- Sets the distance between a servo motor's rear bearing and the resolver rotor behind it.
- The gap between the two faces is 4.5 mm.
- It slides on a 7.98 mm shaft tail and turns with it at up to 6,000 rpm.
- In front it meets the bearing's inner ring, 8 mm bore and about 12.5 mm across. It must not touch the outer ring.
- Behind, it stops the resolver's rotor, 8 mm bore and 20 mm across, when that is pressed on with up to about 500 N.
- On the way in it passes a fixed hole of 16 mm.
- Stray flux near the resolver is unwelcome.
- One per motor, 1,500 a year.

A plain ring does this, and what matters is that its faces are parallel, because a tilted resolver rotor reads false angles. It is reamed and turned from bar in one chucking, parted off and faced to 4.5 mm.

Stainless 303 cuts freely, doesn't rust and is nearly non-magnetic, so it leads little flux into the resolver.

The bore is 8.03 mm, which slides on the tail with 0.05 mm of play. The outside is 11 mm: it stays within the inner ring and passes the 16 mm hole with 2.5 mm a side. Inside its 0.3 mm broken edges, each face still bears on about 26 mm², so 500 N of pressing makes 19 MPa, which is harmless to steel.

The part in build123d (millimetres):

```python
"""Resolver spacer."""

from build123d import *

EDGE = 0.3  # broken edges
REAR_BEARING = (8, 22, 7)  # 608, free to slide
REAR_BEARING_X = 85.5
NECK_D = 11
RESOLVER_X = 97
SPACER_X = REAR_BEARING_X + REAR_BEARING[2]
SPACER_BORE, SPACER_L = 8.03, RESOLVER_X - SPACER_X
UP = (Align.CENTER, Align.CENTER, Align.MIN)
bore = SPACER_BORE
d = NECK_D
length = SPACER_L
edge = EDGE

with BuildPart() as ring:
    Cylinder(d / 2, length, align=UP)
    Hole(bore / 2)
    if edge:
        chamfer(ring.edges().filter_by(GeomType.CIRCLE), edge)

result = ring.part
```
